Each drive wheel of a delivery robot trails on a swing arm, and your part hangs that arm's pivot under the base plate. Datum: the plate's underside and the arm's middle plane; mm.

The pivot axis is level, 54 below the plate. The arm is 25 wide and 35 high, its top 31 below the plate, with a 1 thick bush flange on each side; it swings up to 7 degrees either way. The pivot is a shoulder screw, 12 × 40 with an M10 end, put in from outboard. The 8 mm plate can be drilled to suit you.

At worst one tyre carries the whole 589 N and pulls fore or aft with 350 N, 40 outboard of the arm's middle. A castor sweeps a circle of radius 63 about a point 46 ahead of the pivot and 85 inboard. The floor is 100 below the plate; keep 30 clear. Wet carpets at times. 4,000 a year.

The pivot needs two aligned cheeks and a firm foot. I mill them from one aluminium 6061 bar, 25 mm thick, 55 long and 65 high. Its inboard corner clears the castor's sweep by about 2 mm, and its foot stays 35 mm above the floor.

The gap is 27.2 mm wide, the arm and flanges plus 0.2 mm. It is 38 mm deep, which leaves 4 mm above the arm for its swing. The bore and thread are cut in line before the gap is milled, so the cheeks agree.

The outboard cheek is 12.4 mm thick. With the gap that makes 39.6 mm, so the 40 mm shoulder seats on the inboard cheek and the head does not pinch the arm. The inboard cheek is 15.4 mm, for the M10 thread.

The 350 N pull acts 41.5 mm from the dowels' middle. Two 6 mm dowels, 42 mm apart, take its 14.5 N m as 346 N each, plus 175 N each of the pull. Two M6 screws resist tipping by the 589 N.

CAD program (FreeCAD, mm):

```python
"""Pivot fork. Its origin lies on its top face, over the arm; x points outboard."""

import FreeCAD as App
import Part
from FreeCAD import Vector

DOWEL_DRILL = 5.8
DOWEL_TIGHT = 5.97
ROD_THREAD = 15
TAP_RUN_OUT = 3
LEAD_IN = 0.5
PLATE_Z = 100
SWING_W = 25
PIVOT_Z = 46
PIVOT_D = 12
PIVOT_THREAD = 10
BUSH_FLANGE = 1
FORK_T, FORK_H, FORK_IN, FORK_OUT, FORK_DEEP = 25, 65, -29, 26, 38
FORK_GAP, FORK_SCREW_PITCH, FORK_DOWEL_PITCH = SWING_W + 2 * BUSH_FLANGE + 0.2, 18, 42
FORK_MIDDLE, DOWEL_SEAT = (FORK_IN + FORK_OUT) / 2, 7
SIDES = (-1, 1)
PX = Vector(1, 0, 0)
NX = Vector(-1, 0, 0)
NZ = Vector(0, 0, -1)


def bores(part, places, way, d, depth):
    """Cuts round holes from the part in hand."""
    return part.cut([Part.makeCylinder(d / 2, depth, at, way) for at in places])


def tapped(part, places, way, d, depth):
    """Blind threads with the tap drill's hole behind them, cut from the part in hand."""
    core = {4: 3.3, 6: 5}[d]
    part = bores(part, places, way, d, depth)
    part = bores(part, places, way, core, depth + TAP_RUN_OUT)
    return part.cut([Part.makeCone(core / 2, 0, 0.3 * core, at + way * (depth + TAP_RUN_OUT), way) for at in places])


axis = PIVOT_Z - PLATE_Z
dowels = [Vector(FORK_MIDDLE + k * FORK_DOWEL_PITCH / 2, 0, 0) for k in SIDES]
fork = Part.makeBox(FORK_OUT - FORK_IN, FORK_T, FORK_H, Vector(FORK_IN, -FORK_T / 2, -FORK_H))
fork = fork.cut(Part.makeBox(FORK_GAP, FORK_T, FORK_DEEP, Vector(-FORK_GAP / 2, -FORK_T / 2, -FORK_H)))
fork = bores(fork, [Vector(0, 0, axis)], PX, PIVOT_D, FORK_OUT)  # H7 for the screw's shoulder
fork = fork.cut(Part.makeCone(PIVOT_D / 2 + LEAD_IN, PIVOT_D / 2, LEAD_IN, Vector(FORK_OUT, 0, axis), NX))
fork = bores(fork, [Vector(0, 0, axis)], NX, PIVOT_THREAD, -FORK_IN)
fork = tapped(fork, [Vector(FORK_MIDDLE + k * FORK_SCREW_PITCH / 2, 0, 0) for k in SIDES], NZ, 6, ROD_THREAD)
fork = bores(fork, dowels, NZ, DOWEL_TIGHT, DOWEL_SEAT + 1)
fork = bores(fork, dowels, NZ, DOWEL_DRILL, DOWEL_SEAT + TAP_RUN_OUT)

result = fork.removeSplitter()
Part.show(result)
```
